- Carries used grinding water, up to 10 L/min with fine slurry, from a wet room's floor down to a strainer in the tank below. It flows by gravity alone.
- All heights are measured down from the floor's upper face.
- The floor is 1.9 mm sheet with a flat 64 mm wide at its lowest point; its hole will be cut to suit.
- The machine's bed lies between 13 and 58 mm down and has a 54 mm hole in line.
- The tank's lid is 450.5 mm down. The strainer hangs in it, 96 mm wide at the mouth and 90 mm deep, with a rim 1 mm above the lid.
- The strainer is lifted straight up for emptying every day, with the pipe in place. Its handle is off to one side.
- The tank slides out forward under the pipe, so the two must not touch.
- One per machine, 40 machines a year.

A straight piece of tube is enough, since floor, bed hole and strainer are in line.

- **Material and process:** 304 stainless tube, 38.1 x 1.5 mm, sawn to length and pickled. It stands up to water and slurry, and can be welded to a thin stainless floor.
- **Bore:** 35.1 mm, or 968 mm². At 10 L/min a full pipe would flow at only 167,000/968 = 172 mm/s, so it drains freely without a pump.
- **Outside:** 38.1 mm leaves 8 mm all round in the bed's hole and fits within the floor's 64 mm flat.
- **Top end:** flush with the floor's upper face, so no rim holds back water.
- **Length:** 347.9 mm. The lower end stands 102.6 mm above the lid. Lifting the strainer clear brings its rim to 91 mm, which leaves 11.6 mm. A pipe reaching into the strainer would block both that and the tank's way out.

The model, in OpenSCAD:

```openscad
// Drain pipe. Its lower end lies on z = 0; its top end, at z = t, is flush with the wet room floor's upper face.
// SUMP_Z (the floor's underside) and DRAIN_END_Z (the pipe's lower end) are heights above the ground.

$fn = 96;

INOX = 1.9;  // stainless
SUMP_Z = 886;
DRAIN_D = 38.1;
DRAIN_WALL = 1.5;
DRAIN_END_Z = 540;

eps = 0.01;

od = DRAIN_D;
inner = DRAIN_D - 2 * DRAIN_WALL;
t = SUMP_Z + INOX - DRAIN_END_Z;

module ring() {
    difference() {
        cylinder(d = od, h = t);
        translate([0, 0, -eps])
            cylinder(d = inner, h = t + 2 * eps);
    }
}

ring();
```
